A small camping pan, 120 mm across outside, is held by two folding handles of 2.8 mm wire, and this piece joins them to its wall. Heights count from the piece's own middle and angles from its centre plane: 4 mm rivets with 8 mm heads go through at mid-height at ±6.5 and ±27 degrees, and the handles turn about upright axes at ±17 degrees, 61.55 mm from the pan's axis, on paired stubs that face each other 2 mm apart and bend into legs 19.2 mm apart between centres. Every handle swings 146 degrees, from along the wall to the front, may slide a little along its axis, and must rest at both ends of the swing, with only the spring of its legs pressing them together; a lifted pan puts 5 N and 0.29 Nm on each hinge, in heat and wet, and the yearly need is 100,000.

Short stubs leave little length for a bearing, so the resting places must not eat into it. The bracket is a straight-edged band 15 mm high, with two channels that the pan's wall closes from behind. Each has 3.1 mm of room for the wire. At 15 mm long, a channel turns 0.29 Nm into just under 20 N at its ends.

A lug about 1.45 mm high stands on one end of each channel, centred on the hinge. The leg climbs it in mid-swing and comes down on either side, so the spring of the legs holds the handle folded or open. A notch would have shortened the bearing; the lug lengthens it. Its sides rise at 18 degrees over a 9 mm foot, which dry wire can climb.

The ends are round ears of 7.5 mm radius, which carry the outer rivets.

Stainless 304 strip of 0.6 mm stands the heat and wet. A progressive die pierces, cuts and forms it, and tumbling takes off the burrs.

The model, in CadQuery:

```python
"""Cup bracket."""

from math import hypot, radians, sin, tan
import cadquery as cq

BODY_R = 60  # outside of the pan's wall
WALL = 0.8
STRIP = 0.6
CHANNEL_D, CHANNEL_DRAFT, FOOT_R = 3.1, 40, 0.9
LUG, LUG_FOOT = 1.5, 9  # the lug's height before its top is rounded, and the length of its foot
CAM_R = 1
RIVET_D = 4
WIDTH, HINGE, EAR, RIVET_ANGLES = 15, 17, 33, (-27, -6.5, 6.5, 27)
BORE_R = BODY_R - WALL
PLATE_R = BODY_R + STRIP
HINGE_R = BODY_R + CHANNEL_D / 2
CROWN_R = PLATE_R + CHANNEL_D


def bracket_plan(depth):
    """The wall and both channels in plan, out to a depth in the strip: 0 is its back, STRIP its face."""
    radius = BODY_R + depth
    crown = CHANNEL_D / 2 + depth
    apex = HINGE_R + crown / sin(radians(CHANNEL_DRAFT))
    foot = (apex - BORE_R) * tan(radians(CHANNEL_DRAFT))
    base = cq.Workplane("XY", origin=(0, 0, -WIDTH))
    channel = (
        base.polyline([(BORE_R, -foot), (apex, 0), (BORE_R, foot)])
        .close()
        .extrude(2 * WIDTH)
        .edges("|Z").edges(">X")
        .fillet(crown)
    )
    return (
        base.moveTo(0, -radius)
        .threePointArc((radius, 0), (0, radius))
        .close()
        .extrude(2 * WIDTH)
        .union(channel.rotate((0, 0, 0), (0, 0, 1), -HINGE))
        .union(channel.rotate((0, 0, 0), (0, 0, 1), HINGE))
        .edges("|Z")
        .filter(lambda e: e.Center().x > BODY_R / 2 and hypot(e.Center().x, e.Center().y) < HINGE_R)
        .fillet(FOOT_R + STRIP - depth)
    )


def cup_outline():
    """Half the cup's bracket: a straight strip, a lug toward the mouth and a round ear."""
    tip, edge = PLATE_R * sin(radians(EAR - HINGE)), WIDTH / 2
    return (
        cq.Workplane("YZ")
        .moveTo(-CROWN_R, edge)  # well past the middle, where the half is trimmed
        .lineTo(-LUG_FOOT / 2, edge)
        .lineTo(0, edge + LUG)
        .lineTo(LUG_FOOT / 2, edge)
        .lineTo(tip - edge, edge)
        .threePointArc((tip, 0), (tip - edge, -edge))
        .lineTo(-CROWN_R, -edge)
        .close()
        .extrude(2 * CROWN_R)
        .edges("|X")
        .filter(lambda e: e.Center().z > 0 and abs(e.Center().y) < LUG_FOOT / 2 + CAM_R)
        .fillet(CAM_R)
    )


outline = (
    cup_outline()
    .rotate((0, 0, 0), (0, 0, 1), HINGE)
    .intersect(cq.Workplane("XY").box(4 * CROWN_R, 2 * CROWN_R, 4 * WIDTH, centered=(True, False, True)))
    .mirror("XZ", union=True)
)

section = bracket_plan(STRIP).cut(bracket_plan(0))
strip = section.intersect(outline)

# from the inside of the wall, out through it
rivet = cq.Workplane("YZ", origin=(BORE_R, 0, 0)).circle(RIVET_D / 2).extrude(2 * WALL)
for angle in RIVET_ANGLES:
    strip = strip.cut(rivet.rotate((0, 0, 0), (0, 0, 1), angle))

result = strip
```
